Each wheel of a panel-cleaning robot turns on a 15 mm shaft with two sealed bearings, 15 x 32 x 9. Design the housing that holds these bearings in the robot's 5 mm end plate. Take the plate's wheel-side face as zero, with the chain side positive. The bearings occupy -13.5 to -4.5 and 1.5 to 10.5. The plate has a 40.3 mm hole and three M5 threads on a 54 mm circle. Shaft, bearings and housing go in together from the chain side. The wheel has a 46 mm recess, open from -8 to -26, and the chain runs no nearer than +17. The wheel's load acts at -38: 66 N standing, three times that over bumps. The chain's two strands together pull with up to 490 N at +24. Dust and rain reach the wheel side. Quantity: 1,200 a year.

A bump puts 200 N on the wheel, 29 mm outside the nearer bearing, and the bearing centres are 15 mm apart. The nearer one therefore carries 200 x 44 / 15 = about 590 N. The chain puts 490 x 33 / 15 = about 1,080 N on the other. This size takes both, but needs a true bore. I turn the block from 6061 bar and make the 32 mm bore to H7, in one cut for both bearings.

A 40 mm body locates in the plate's hole. Its nose reaches -16, inside the wheel's recess with 3 mm of air all round, so the bearings sit close to the load. A 64 mm flange, 7 mm thick, rests on the chain side, and three 5.5 mm holes take its screws.

At the wheel end a lip with a 28 mm opening stops the outer ring and clears the inner one. At the other end a 33.7 mm groove, 1.3 mm wide, takes a 1.2 mm circlip. The groove starts 0.15 mm past the bearing and the circlip can shift 0.1 mm in it, so the end play is 0.25 mm. The block ends at +14, 3 mm short of the chain.

The model, in CadQuery:

```python
"""Bearing block."""

import math
import cadquery as cq

PLATE_T = 5
CLEAR = {3: 3.4, 4: 4.5, 5: 5.5, 6: 6.6, 8: 9, 10: 10.5}
WHEEL_BEARING = (15, 32, 9, 20.4)  # 6002-2RS: bore, outside, width, inner ring
BLOCK_D, BLOCK_NOSE, BLOCK_FLANGE_D, BLOCK_FACE, BLOCK_END, BLOCK_LIP_D, BLOCK_PCD = 40, -16, 64, 12, 14, 28, 54
BEARING_SEAT = -13.5
SPACER_L = 6
END_PLAY = 0.15  # from bearing to groove; the circlip's shift adds 0.1
BEARING_Z = (BEARING_SEAT, BEARING_SEAT + WHEEL_BEARING[2] + SPACER_L)
CLIP_Z = BEARING_Z[1] + WHEEL_BEARING[2] + END_PLAY
BORE_GROOVE = (33.7, 1.3)


def polar(r, angle):
    return (r * math.cos(math.radians(angle)), r * math.sin(math.radians(angle)))


def circle_of(pcd, count, start):
    return [polar(pcd / 2, start + 360 * k / count) for k in range(count)]


def half_section(points):
    """Sketch of a round piece's (radius, z) outline, ready to revolve about z."""
    return cq.Workplane("XZ").polyline(points).close()


BLOCK_HOLES = circle_of(BLOCK_PCD, 3, 90)
EDGE = 0.5


def broken(outside, inside):
    """A ring's outline from its outside and its bore, both listed from the same end."""
    return outside + inside[::-1]


def round_edge(r, a, b, c=EDGE):
    """A cylinder of radius r from z = a down to b with both edges broken; a negative c breaks a bore's."""
    return [(r - c, a), (r, a + abs(c)), (r, b - abs(c)), (r - c, b)] if False else [(r - c, a), (r, a - abs(c)), (r, b + abs(c)), (r - c, b)]


BLOCK_OUT = [(BLOCK_D / 2 - EDGE, BLOCK_END), (BLOCK_D / 2, BLOCK_END - EDGE), (BLOCK_D / 2, BLOCK_FACE), *round_edge(BLOCK_FLANGE_D / 2, BLOCK_FACE, PLATE_T),
             (BLOCK_D / 2, PLATE_T), (BLOCK_D / 2, BLOCK_NOSE + 2 * EDGE), (BLOCK_D / 2 - 2 * EDGE, BLOCK_NOSE)]
BLOCK_IN = [(WHEEL_BEARING[1] / 2 + EDGE, BLOCK_END), (WHEEL_BEARING[1] / 2, BLOCK_END - EDGE), (WHEEL_BEARING[1] / 2, BEARING_SEAT), (BLOCK_LIP_D / 2, BEARING_SEAT), (BLOCK_LIP_D / 2, BLOCK_NOSE)]


def groove(r0, r1, z, width):
    return half_section([(r0, z), (r1, z), (r1, z + width), (r0, z + width)])


result = (
    half_section(broken(BLOCK_OUT, BLOCK_IN))
    .revolve(360, (0, 0), (0, 1))
    .cut(groove(BLOCK_LIP_D / 2, BORE_GROOVE[0] / 2, CLIP_Z, BORE_GROOVE[1]).revolve(360, (0, 0), (0, 1)))
    .copyWorkplane(cq.Workplane("XY", origin=(0, 0, BLOCK_FACE)))
    .pushPoints(BLOCK_HOLES)
    .hole(CLEAR[5], BLOCK_FACE - PLATE_T)
)
```
